The left forearm and fist of a posable toy robot are one rigid, hollow piece in two halves, and this is the front one, made 100,000 times a year for children from three. With the elbow as datum, x outward, y up and z forward from the seam, the upper arm is a 14 mm round tube that points 60° below horizontal, ends 13 mm past the elbow and has a hole along z at (3.75, -6.5), 4.8 mm wide in its front wall and 7.6 mm in its rear wall, where the rear half's 7.2 mm socket tube comes through; the rear half offers sockets 4.3 mm wide and 1 mm deep at that point and at (10.8, -34), with 2.2 x 9.5 mm tapping screws whose heads sit 3 mm behind the seam. The fist has to take a 6 mm round handle lying along z near (0, -47), with an accessory of up to 12 g on it.

The elbow doesn't bend, so the forearm can be locked by the screw that closes it. This half's upper boss, 4.4 mm across, passes through the arm's 4.8 mm hole and enters the rear socket. The arm can then neither turn nor pull out. A 14.1 mm mouth closes round the tube.

Black ABS in a two-plate mould gives the shape and colour in one step, with 1.5 mm walls. Both bosses have 1.75 mm pilots, 13 and 15 mm deep, well beyond the 6.5 mm that the screws reach past the seam.

Thumb, palm and fingers leave an opening about 8 mm across along z, the direction in which the mould opens, so it needs no slide. The fingers are told apart by steps at 5 and 10 mm height, because grooves between them would lock in the mould. A 0.8 mm ridge and two round knuckles are decoration.

The model, in FreeCAD:

```python
"""Left forearm front. The origin lies on the shoulder's axis, in the robot's middle plane; the elbow is at (60.2, -22)."""

import FreeCAD as App
import Part
from FreeCAD import Vector
from math import cos, hypot, radians, sin, tan

WALL = 1.5
DRAFT = 1.5
RIB_DRAFT = 0.6
PIN_DRAFT = 0.55
PLAY = 0.1  # a side, between moulded pieces that seat in each other
PILOT_D = 1.75
BOSS_D, SPIGOT = 4.4, 1  # a boss's tip enters the other half's tube


def polar(radius, angle, centre=(0, 0)):
    return centre[0] + radius * cos(radians(angle)), centre[1] + radius * sin(radians(angle))


ELBOW_AT, UPPER_ARM_D, UPPER_ARM_ANGLE = (60.2, -22), 14, -60
GAUNTLET = dict(outline=[(50.6, -51, 3), (79, -68.6, 2), (85.2, -67, 3), (87.2, -46, 9), (80, -29.5, 8), (70, -17.6, 2.5), (53.6, -24, 2.5), (50.2, -32, 5)],
                crown=(63, 72, -54, -31), depth=18, tilt=(0, -0.14), full=0.62)
GAUNTLET_RIDGE = [(67, -54, 1), (77, -60, 1), (76.5, -42, 4), (68, -22, 1), (62, -24, 1), (66, -40, 4)]
HAND = dict(outline=[(52, -62, 2), (62, -64.6, 2), (66, -72, 2), (79.4, -72, 3), (81, -52, 3), (54, -45, 3)], crown=(56.5, 75, -66.5, -51), depth=14.6, full=0.8)
FINGERS = dict(outline=[(58, -81.6, 1.5), (67, -84, 5), (76, -80, 5), (79, -66, 3), (65, -64, 2), (65, -72.6, 2), (58, -72.6, 1)], depth=15, full=0.85,
               crown=[(59.6, -79.8), (67, -81.8), (74, -78.6), (76.6, -67.4), (66.6, -65.6), (66.4, -74), (59.4, -74.2)])
FINGER_BAND = [(57.2, -82.2, 1.5), (67, -84.8, 5), (76.7, -80.5, 5), (78.4, -70.6, 2), (67.6, -70.6, 1), (67.6, -74, 1), (57.2, -73.4, 1)]
FINGER_STEPS = ((5, 0), (10, 0.5))  # height and inset
THUMB = dict(outline=[(50.8, -71.6, 1), (56, -72.4, 1), (57.4, -66, 1), (60, -60, 2), (59, -52, 2), (50.2, -54, 2)], crown=(51.8, 57, -70.6, -54), depth=15.4,
             full=0.85)
FOREARM_FORMS = (GAUNTLET, HAND, FINGERS, THUMB)
KNUCKLES = (((71, -69.6), 7, 16.4), ((55.4, -58.6), 6, 16.6))  # place, diameter, height
ELBOW_PIN = 7.5
FOREARM_SCREWS = ((*polar(ELBOW_PIN, UPPER_ARM_ANGLE, ELBOW_AT), 13), (71, -56, 15))


def inset(outline, by):
    """The outline with every side moved inward."""
    moved = []
    for a, b, c in zip(outline[-1:] + outline[:-1], outline, outline[1:] + outline[:1]):
        u, v = (Vector(p[1] - q[1], q[0] - p[0], 0).normalize() for p, q in ((a, b), (b, c)))
        step = (u + v) * (by / (1 + u.dot(v)))
        moved.append((b[0] + step.x, b[1] + step.y, *b[2:]))
    return moved


def lofted(outline, rings, spans):
    """A solid through rings of corners. A span of two rings is ruled; one of four is a cubic from its first to its last."""
    count, cuts = len(outline), []
    radii = [p[2] for p in outline]
    for i in range(count):
        j = (i + 1) % count
        length = hypot(outline[j][0] - outline[i][0], outline[j][1] - outline[i][1])
        taken = radii[i] + radii[j]
        whole = taken > length - 0.3
        cuts.append((radii[i] / taken, radii[i] / taken) if whole else (radii[i] / length, 1 - radii[j] / length))

    def curves(ring):
        along = lambda i, t: ring[i] + (ring[(i + 1) % count] - ring[i]) * t
        for i in range(count):
            yield [along(i - 1, cuts[i - 1][1]), ring[i], along(i, cuts[i][0])]
            if cuts[i][0] < cuts[i][1]:
                yield [along(i, cuts[i][0]), along(i, cuts[i][1])]

    def patch(net):
        if len(net) == len(net[0]) == 2:
            (a, b), (d, c) = net
            if abs((b - a).cross(d - a).normalize().dot(c - a)) < 1e-8:
                return Part.Face(Part.makePolygon([a, b, c, d, a]))
        surface = Part.BezierSurface()
        surface.increase(len(net) - 1, len(net[0]) - 1)
        for u, row in enumerate(net, 1):
            for v, pole in enumerate(row, 1):
                surface.setPole(u, v, pole)
        return surface.toShape()

    def edge(points):
        if len(points) == 2:
            return Part.makeLine(*points)
        curve = Part.BezierCurve()
        curve.setPoles(points)
        return curve.toShape()

    nets = [list(curves(ring)) for ring in rings]
    sides = [patch([nets[k][i] for k in span]) for span in spans for i in range(len(nets[0]))]
    lids = [Part.Face(Part.Wire([edge(c) for c in net])) for net in (nets[0], nets[-1])]
    skin = Part.makeCompound(sides + lids)
    skin.sewShape()
    solid = Part.makeSolid(skin.Shells[0])
    if solid.Volume < 0:
        solid.reverse()
    return solid


def level(outline, z):
    return [Vector(p[0], p[1], z) for p in outline]


def slab(outline, z0, z1, draft=DRAFT):
    """A prism with the outline at z0, which narrows toward z1 (or widens, with a negative draft)."""
    return lofted(outline, [level(outline, z0), level(inset(outline, abs(z1 - z0) * tan(radians(draft))), z1)], [(0, 1)])


def stack(outline, steps):
    """A ruled solid through (height, inset) steps of one outline."""
    return lofted(outline, [level(inset(outline, by), z) for z, by in steps], [(k, k + 1) for k in range(len(steps) - 1)])


def cushion(form, wall=0):
    """A form, or with a wall the room in it. It starts a little behind the parting."""
    tx, ty = form.get("tilt", (0, 0))
    full, crown, lean = form["full"], form["crown"], tan(radians(DRAFT))
    foot = -1 - abs(wall) / 2
    base = inset(form["outline"], wall + foot * lean)
    if isinstance(crown, list):
        top = inset(crown, wall * 0.4)
    else:
        top = [[], []]
        for k in (0, 1):
            low, high = min(p[k] for p in base), max(p[k] for p in base)
            a, b = crown[2 * k: 2 * k + 2]
            less = min(max(wall, 0), (b - a) / 2 - 0.8)
            top[k] = [a + less + (p[k] - low) * (b - a - 2 * less) / (high - low) for p in base]
        top = list(zip(*top))
    cx, cy = (sum(p[k] for p in top) / len(top) for k in (0, 1))
    height = lambda p: form["depth"] - wall + tx * (p[0] - cx) + ty * (p[1] - cy)
    first = inset(base, full * (form["depth"] - wall - foot) * lean)
    second = [(t[0] + (p[0] - t[0]) * full, t[1] + (p[1] - t[1]) * full) for p, t in zip(first, top)]
    rings = [level(base, foot),
             [Vector(p[0], p[1], foot + (height(q) - foot) * full) for p, q in zip(first, second)],
             [Vector(q[0], q[1], height(q)) for q in second],
             [Vector(p[0], p[1], height(p)) for p in top]]
    return lofted(form["outline"], rings, [(0, 1, 2, 3)])


def pin(at, z0, z1, d, draft=RIB_DRAFT):
    """A round pin along Z, d across at z0, which narrows toward z1 (or widens, with a negative draft)."""
    length = abs(z1 - z0)
    return Part.makeCone(d / 2, d / 2 - length * tan(radians(draft)), length, Vector(at[0], at[1], z0), Vector(0, 0, 1 if z1 > z0 else -1))


def turned(profile, at=(0, 0, 0), along=(0, 0, 1)):
    """A body of revolution through (diameter, station) points; its seam lies on the diagonal, clear of any parting."""
    axis = Vector(*along).normalize()
    out = axis.cross(Vector(0.3, 0.5, 0.8)).normalize()
    points = [(0, profile[0][1]), *profile, (0, profile[-1][1])]
    corners = [Vector(*at) + out * (d / 2) + axis * s for d, s in points]
    section = Part.Face(Part.makePolygon(corners + corners[:1]))
    return section.revolve(Vector(*at), axis, 360)


def behind():
    """All that lies behind the parting."""
    return Part.makeBox(600, 600, 60, Vector(-300, -300, -60))


def relief(form, outline, wall, z0=2):
    """The part of a form that lies inside an outline."""
    return cushion(form, wall).common(slab(outline, z0, form["depth"] + 9, 0.7)).Solids


def bosses(screws):
    return [pin(s[:2], -4, 40, BOSS_D - 0.06, -RIB_DRAFT) for s in screws]


def spigots(screws, play=PLAY):
    return [pin(s[:2], 0.5, -SPIGOT, BOSS_D - 2 * play) for s in screws]


def pilots(screws, start=-1.1):
    return [pin(s[:2], start, s[2], PILOT_D, PIN_DRAFT) for s in screws]


def upper_arm(profile):
    """A round body along the upper arm, measured from the elbow toward the hand."""
    return turned(profile, (*ELBOW_AT, 0), (*polar(1, UPPER_ARM_ANGLE), 0))


def elbow_mouth(length=3.6):
    return upper_arm([(UPPER_ARM_D + PLAY, -60), (UPPER_ARM_D + PLAY, length)])


def make_left_forearm_front():
    room = cushion(FOREARM_FORMS[0], WALL)
    for form in FOREARM_FORMS[1:]:
        room = room.fuse(cushion(form, WALL))
    room = room.cut(bosses(FOREARM_SCREWS))

    forearm = cushion(FOREARM_FORMS[0])
    for form in FOREARM_FORMS[1:]:
        forearm = forearm.fuse(cushion(form))
    for z, by in FINGER_STEPS:
        forearm = forearm.fuse(stack(FINGER_BAND, [(-1, by), (z - 0.7, by + 0.02 * z), (z, by + 1.3)]))
    forearm = forearm.fuse(relief(GAUNTLET, GAUNTLET_RIDGE, -0.8))
    forearm = forearm.fuse([turned([(d + 0.2, 12), (d, z - 0.8), (d - 1.2, z), (d - 3, z), (d - 3.8, z + 0.6)], (*at, 0)) for at, d, z in KNUCKLES])
    forearm = forearm.cut(room.Solids)
    forearm = forearm.cut(behind())
    forearm = forearm.fuse(spigots(FOREARM_SCREWS))
    forearm = forearm.cut([*pilots(FOREARM_SCREWS), elbow_mouth()])
    return forearm.removeSplitter()


result = make_left_forearm_front()
Part.show(result)
```
